Each wheel of a mine robot has a last gear stage in grease. This part encloses it and carries the wheel's bearing housing. Datum: the wheel's axis, and the gasket on the carrier plate as z = 0, with z toward the wheel.

- Carrier plate: 140 square, its middle 15 mm above the axis. M8 bolts at ±54 from that middle.
- Two Ø4 dowels at (±63, −48) set the gears' centre distance.
- A Ø93 gear assembly turns on the axis, out to z 22.
- A fixed Ø74 motor mount, centred 22.5 above the axis, reaches z 4 with its screws.
- Bearing housing, outside at z 27 on a paper gasket: spigot Ø52, four M5 threads on Ø66 at 45°.
- A 400 N knock acts 92 mm out from the carrier.
- Mud outside. Four a year.

The dowels, the bearing seat and the joint faces must agree closely, so I mill the part from solid 6061-T6. Pocket, outline, bore and dowel holes come in one set-up. Four pieces don't justify a casting pattern.

It is a 140 mm square, 27 mm thick, with a 4 mm floor. Two crossing pockets, 134 × 92, leave 3 mm walls and solid corners for the bolts. The gears clear the bottom wall by 5.5 mm. The bolts stand 108 mm apart, so the knock's 400 × 0.092 = 37 N m adds only about 170 N to each of the two that it pulls.

The floor starts at z 23, just 1 mm beyond the gears. The housing's screws enter from inside, so their holes are countersunk to keep the heads out of that gap. The dowel holes are blind and drilled 9 mm deep, undersize, then reamed to 4 N7 over at least the first 6.5 mm, where the dowels are pressed in. A hole that is only drilled would leave them loose.

The model, in FreeCAD:

```python
"""Gear case."""

import FreeCAD as App
import Part
from FreeCAD import Vector
import math

CLEAR = {3: 3.4, 4: 4.5, 5: 5.5, 6: 6.6, 8: 9, 10: 11}  # clearance holes, ISO 273
SINK = {3: 6.72, 5: 11.2}  # countersinks, ISO 10642
CARRIER = 140
CARRIER_R = 8
CARRIER_UP = 15
CARRIER_BOLT = 54
CARRIER_BOLTS = [(a * CARRIER_BOLT, CARRIER_UP + b * CARRIER_BOLT) for a in (1, -1) for b in (1, -1)]
DOWEL_D = 4
DOWEL_HOLE = 9
DOWELS = [(a * 63, CARRIER_UP - 63) for a in (1, -1)]
CASE_T = 27
CASE_FLOOR, CASE_WALL, CASE_BOSS, POCKET_R = 4, 3, 24, 7
HOUSING_SPIGOT = 52
HOUSING_PCD = 66


def rounded_block(width, height, radius, thickness):
    """A block up from z = 0, centred on the carrier, with rounded upright edges."""
    block = Part.makeBox(width, height, thickness, Vector(-width / 2, CARRIER_UP - height / 2, 0))
    return block.makeFillet(radius, [e for e in block.Edges if e.BoundBox.ZLength > thickness / 2])


def drilled(d, depth):
    """A blind hole up from z = 0, with the drill's point."""
    point = Part.makeCone(d / 2, 0, 0.3 * d, Vector(0, 0, depth))
    return Part.makeCylinder(d / 2, depth).fuse(point).removeSplitter()


CASE_POCKETS = [(CARRIER - 2 * CASE_WALL, CARRIER - 2 * CASE_BOSS), (CARRIER - 2 * CASE_BOSS, CARRIER - 2 * CASE_WALL)]

part = rounded_block(CARRIER, CARRIER, CARRIER_R, CASE_T)

# room for the gears
wide, tall = [rounded_block(*size, POCKET_R, CASE_T - CASE_FLOOR) for size in CASE_POCKETS]
part = part.cut(wide.fuse(tall).removeSplitter())

part = part.cut(Part.makeCylinder(HOUSING_SPIGOT / 2, CASE_T))
for x, y in CARRIER_BOLTS:
    part = part.cut(Part.makeCylinder(CLEAR[8] / 2, CASE_T, Vector(x, y, 0)))
for x, y in DOWELS:
    part = part.cut(drilled(DOWEL_D, DOWEL_HOLE).translated(Vector(x, y, 0)))

# countersunk from inside the case, 90 degrees
sink_depth = (SINK[5] - CLEAR[5]) / 2
screw = Part.makeCone(SINK[5] / 2, CLEAR[5] / 2, sink_depth).fuse(
    Part.makeCylinder(CLEAR[5] / 2, CASE_FLOOR - sink_depth, Vector(0, 0, sink_depth))
).removeSplitter()
for i in range(4):
    angle = math.radians(45 + 90 * i)
    x, y = HOUSING_PCD / 2 * math.cos(angle), HOUSING_PCD / 2 * math.sin(angle)
    part = part.cut(screw.translated(Vector(x, y, CASE_T - CASE_FLOOR)))

result = part.removeSplitter()
Part.show(result)
```
